A heavy transporter's side rails are closed steel tubes with 7.94 mm walls, and nobody can reach inside them to hold a nut. Design the threaded anchor that lets an M16 bolt fasten a 12.7 mm plate flat against the wall; the bolt reaches 22.3 mm past the plate. The wall has a 35 mm hole, countersunk at 90° to 45 mm at the surface, and the rail is weldable structural steel, painted, used indoors. Drive thrust pulls on the bolt with up to 11 kN. Sixteen are needed for the one machine built this year.

The anchor must sit flush, hold in a blind wall and give enough thread. I turn it from S355 bar, which welds readily to the rail.

Its 34.7 mm shank drops into the 35 mm hole, and a 45° cone rests in the countersink, which sets the depth without a jig. The 38.1 mm head leaves a groove 3.45 mm wide and deep round it. The weld fills that groove and is dressed flush. With a throat of 2.4 mm it carries 11 kN at about 38 MPa.

The plate bears on the boss's own face, so tightening the bolt doesn't load the weld. The body is 25 mm long, which takes all 22.3 mm of the bolt. The thread is tapped after welding, because the heat would distort a finished one.

CAD program (build123d, mm):

```python
"""Large boss."""

from math import radians, sin, tan
from build123d import *

BOSSES = {12: (25.4, 19, 22.5, 32), 16: (38.1, 25, 35, 45)}  # tapped bosses welded flush into tube walls: head, length, hole, countersink


def outline(points, plane=Plane.XY):
    """A face through corners (x, y) or (x, y, r): r > 0 rounds the corner, r < 0 chamfers it."""
    spots, runs = [Vector(p[0], p[1]) for p in points], []
    for k, point in enumerate(points):
        here, r = spots[k], point[2] if len(point) > 2 else 0
        back, on = (spots[k - 1] - here).normalized(), (spots[(k + 1) % len(spots)] - here).normalized()
        half = radians(back.get_angle(on)) / 2
        reach = r / tan(half) if r > 0 else -r
        crown = here + (back + on).normalized() * (r / sin(half) - r) if r > 0 else None
        runs.append((here + back * reach, crown, here + on * reach))
    edges = []
    for (start, crown, end), following in zip(runs, runs[1:] + runs[:1]):
        if (end - start).length > 1e-6:
            edges.append(Edge.make_three_point_arc(start, crown, end) if crown else Edge.make_line(start, end))
        if (following[0] - end).length > 1e-6:
            edges.append(Edge.make_line(end, following[0]))
    face = Face(Wire(edges))
    return plane * (face if face.normal_at().Z > 0 else -face)


def half_section(points):
    """The half section of a turned piece from corners (diameter, z), rounded or chamfered as in outline."""
    return outline([(p[0] / 2, *p[1:]) for p in points], Plane.XZ)


def holes(d, points, plane=Plane.XY, depth=None):
    """Holes square to a plane: right through, or so deep into the piece behind it."""
    with Locations(*[plane.location * Pos(*p) for p in points]):
        Cylinder(d / 2, depth or 1000, align=(Align.CENTER, Align.CENTER, Align.MAX if depth else Align.CENTER), mode=Mode.SUBTRACT)


d = 16

head, length, hole, sunk = BOSSES[d]
shank = hole - 0.3
with BuildPart() as piece:
    revolve(half_section([(0, -length), (shank, -length, -1), (shank, (shank - sunk) / 2), (head, (head - sunk) / 2), (head, 0), (0, 0)]))
    holes(d, [(0, 0)])

result = piece.part
```
